Chips and hands must be kept off the servo motor at a slider's end, 3,000 times a year. The cover stands on the rear face of a cast housing 100 mm wide (x 0), around a nose 56 mm wide, 44.4 high and 17 long, and is held by two M4 threads at 44 mm either side of the motor's axis. The motor, 40 mm square, reaches from x 17 to 94, and beside it one lead loops out to about 40 mm to the side, 20 mm below the axis. A flat plate closes the rear, behind a grommet that reaches in to x 95. The machine's base lies 26 mm below the axis and must not be touched. The motor runs on 200 V, so a metal cover must be earthed through the housing, whose rear face is bare.

A tube of constant section does the whole job, so it is extruded in 6063-T6, anodised, and only then sawn, faced at both ends and drilled. Its front face and screw seats thus stay bare and earth it through the housing; an anodised film there would insulate it. It has no seam for chips to enter.

Outside it is 100 × 50 mm, level with the housing's sides and 1 mm clear of the base. Walls of 2.5 mm leave 95 mm inside. The lead's loop passes below the side bosses, where the corner bosses leave 85 mm, and clears them by 2.5 mm. It is 100.5 mm long, so the grommet ends behind the motor.

Bosses on both sides carry two long M4 screws. Their heads sit 62 mm from the front in 8 mm recesses, so a 70 mm screw gets 8 mm of thread and nothing shows outside.

Four corner bosses are drilled and tapped M3 for the rear plate. Two ribs, 3 mm high, flank the top of the housing's nose with 0.3 mm of play and place the cover before its screws go in.

CAD program (CadQuery, mm):

```python
"""Motor cover."""

from math import radians, tan
import cadquery as cq

AXIS_Z = 26
PITCH = {2.5: 0.45, 3: 0.5, 4: 0.7, 5: 0.8, 6: 1}
CLEARANCE = {2.5: 2.9, 3: 3.4, 4: 4.5, 5: 5.5}
DECK_W = 100
EDGE_R = 3
WALL = 3.5
TIE_RECESS_D = 8
NOSE_W = 56
COVER_L = 100.5
COVER_H = 50
COVER_WALL = 2.5
END_SCREW_PITCH, END_THREAD = (92, 42), 8
COVER_SCREW_Y = 44
COVER_SEAT = 62
COVER_BOSS_D = 11.5
COVER_RIB, NOSE_PLAY = (2, 3), 0.3
SIDES = (-1, 1)
COVER_SCREWS = [(s * COVER_SCREW_Y, AXIS_Z) for s in SIDES]
END_SCREWS = [(s * END_SCREW_PITCH[0] / 2, AXIS_Z + e * END_SCREW_PITCH[1] / 2) for s in SIDES for e in SIDES]


def symmetric(half):
    return half + [(-c[0], *c[1:]) for c in reversed(half)]


def drill_point(d):
    return d / 2 / tan(radians(70))


def tap_drill_depth(d, thread):
    return thread + 3 * PITCH[d]


def tapped(d, thread):
    """A blind coarse thread with its core hole, down from z = 0."""
    core, depth = d - PITCH[d], tap_drill_depth(d, thread)
    steps = [(0, 0), (d, 0), (d, -thread), (core, -thread), (core, -depth), (0, -depth - drill_point(core))]
    return (
        cq.Workplane("XZ")
        .polyline([(w / 2, z) for w, z in steps])
        .close()
        .revolve(360, (0, 0, 0), (0, 1, 0))
    )


def motor_cover_cavity():
    # Screw bosses in the corners and on both sides, and two ribs that flank the housing's nose
    y, z, rib, boss = DECK_W / 2 - COVER_WALL, COVER_H / 2 - COVER_WALL, NOSE_W / 2 + NOSE_PLAY, COVER_BOSS_D / 2
    corner_y, corner_z = (p / 2 - WALL for p in END_SCREW_PITCH)
    low = [(corner_y, -z, 0.6), (corner_y, -corner_z, 3), (y, -corner_z, 0.6), (y, -boss, 1), (COVER_SCREW_Y - boss, -boss, 5)]
    back, tip = rib + COVER_RIB[0], z - COVER_RIB[1]
    high = [(u, -v, r) for u, v, r in reversed(low)] + [(back, z, 0.4), (back, tip, 0.9), (rib, tip, 0.9), (rib, z, 0.4)]
    corners = symmetric([(u, AXIS_Z + v, r) for u, v, r in low + high])
    cavity = cq.Workplane("YZ").polyline([c[:2] for c in corners]).close().extrude(COVER_L)
    for u, v, radius in corners:
        cavity = cavity.edges(cq.selectors.NearestToPointSelector((COVER_L / 2, u, v))).fillet(radius)
    return cavity


end_hole = tapped(3, END_THREAD).val()
cover = (
    cq.Workplane("YZ", origin=(0, 0, AXIS_Z))
    .rect(DECK_W, COVER_H)
    .extrude(COVER_L)
    .edges("|X")
    .fillet(EDGE_R)
    .cut(motor_cover_cavity())
)
cover = (
    cover.copyWorkplane(cq.Workplane("YZ", origin=(COVER_L, 0, 0)))
    .pushPoints(COVER_SCREWS)
    .cboreHole(CLEARANCE[4], TIE_RECESS_D, COVER_L - COVER_SEAT)
)
cover = (
    cover.copyWorkplane(cq.Workplane("YZ", origin=(COVER_L, 0, 0)))
    .pushPoints(END_SCREWS)
    .cutEach(lambda loc: end_hole.moved(loc), True)
)

result = cover
```
